Two cabinet doors that meet without a centre post need something to close against, and a place for their magnetic catches. Design that piece, 10,000 a year.

Datum: cabinet's centre line, plane of the closed doors' rear faces, underside of the shelf above; y back, z up.

- Rail: stands in front with its rear face at y = 0, down to z = -30. It takes 3.5 x 30 screws at x = ±55, z = -15, with 12 mm in the rail.
- Doors: top edges at z = -33; their meeting stiles run from |x| = 1.5 to 47.5.
- Strikes: on the doors' rear faces, centred at x = ±19.5, z = -52.5.
- Catches: 13 mm high with the poles at mid-height, hung from above by 3 x 16 screws through 3 mm ears. The screws are 24 apart, at y = 8.1.

Each catch pulls with 15 N. The cupboard needs its depth, so stay within y = 40.

The strikes' centres are 52.5 mm below the shelf, and the catch's poles are 6.5 mm below its seat. The seat is therefore at 46 mm, and a block 46 mm high fills the space up to the shelf exactly.

Its front face lies in the plane of the doors' backs and reaches 13 mm below their top edges, so it is the stop for both. At 160 mm long it backs the full width of both meeting stiles and leaves room for its two screws outside the catches.

I use an 18 mm pine strip with 1.5 mm rounded edges, sawn to length and bored in a jig. A 30 mm screw passes the 18 mm and keeps 12 mm for the rail; its head is countersunk at the rear. The catch screws go up into the lower edge, in 2 mm pilots 13.5 mm deep. Their line, 8.1 mm behind the front face, is close to the middle of the thickness.

CAD program (FreeCAD, mm):

```python
"""Catch block, drawn about its own centre; the brief's datum is at (0, -9, 23) here, with y back and z up as there."""

import FreeCAD as App
import Part
from FreeCAD import Vector

STRIP_W, STRIP_T, EASE = 46, 18, 1.5  # the moulded strip of posts, rails and door frames
BLOCK_L = 160  # stops the doors and carries their catches, behind the middle rail
GAP = 3
GROOVE_D = 10
MAGNETIC_CATCH_W = 13  # depth of the catch, poles included
MAGNETIC_CATCH_EAR = 3  # thickness of the ears
MAGNETIC_CATCH_HX = 24  # screw slots, apart
MAGNETIC_CATCH_PROUD = 0.8  # how far the poles stand out of the housing
MAGNETIC_CATCH_ST = 1.2  # strike plate thickness
CATCH_X = (GAP + STRIP_W - GROOVE_D) / 2  # midway between the stile's edge and its groove
SLOT_Y = (MAGNETIC_CATCH_W + MAGNETIC_CATCH_PROUD) / 2
PLINTH_SCREW, FITTING_SCREW = (3.5, 30), (3, 16)
PILOT, PILOT_ROOM = {3: 2, 3.5: 2.3, 4: 2.6}, 0.5
BLOCK_SCREW_X, BLOCK_SCREW_DROP = 55, 15

length = BLOCK_L

strip = Part.makeBox(length, STRIP_T, STRIP_W, Vector(-length / 2, -STRIP_T / 2, -STRIP_W / 2))
strip = strip.makeFillet(EASE, [e for e in strip.Edges if e.BoundBox.XLength > length / 2])

# countersunk clearance holes for the screws into the middle rail
d, _ = PLINTH_SCREW
screw_z = STRIP_W / 2 - BLOCK_SCREW_DROP
holes = []
for s in (-1, 1):
    top = Vector(s * BLOCK_SCREW_X, STRIP_T / 2, screw_z)
    holes.append(Part.makeCylinder((d + 0.5) / 2, STRIP_T, top, Vector(0, -1, 0)))
    holes.append(Part.makeCone(d, 0, d, top, Vector(0, -1, 0)))  # 90 degree head, 2 * d across
strip = strip.cut(holes)

# pilots for the screws of the two catches, from below
d, screw_length = FITTING_SCREW
pilot_y = MAGNETIC_CATCH_ST + SLOT_Y - STRIP_T / 2
pilots = [
    Part.makeCylinder(
        PILOT[d] / 2,
        screw_length - MAGNETIC_CATCH_EAR + PILOT_ROOM,
        Vector(s * CATCH_X + k * MAGNETIC_CATCH_HX / 2, pilot_y, -STRIP_W / 2),
    )
    for s in (-1, 1)
    for k in (-1, 1)
]

result = strip.cut(pilots)
Part.show(result)
```
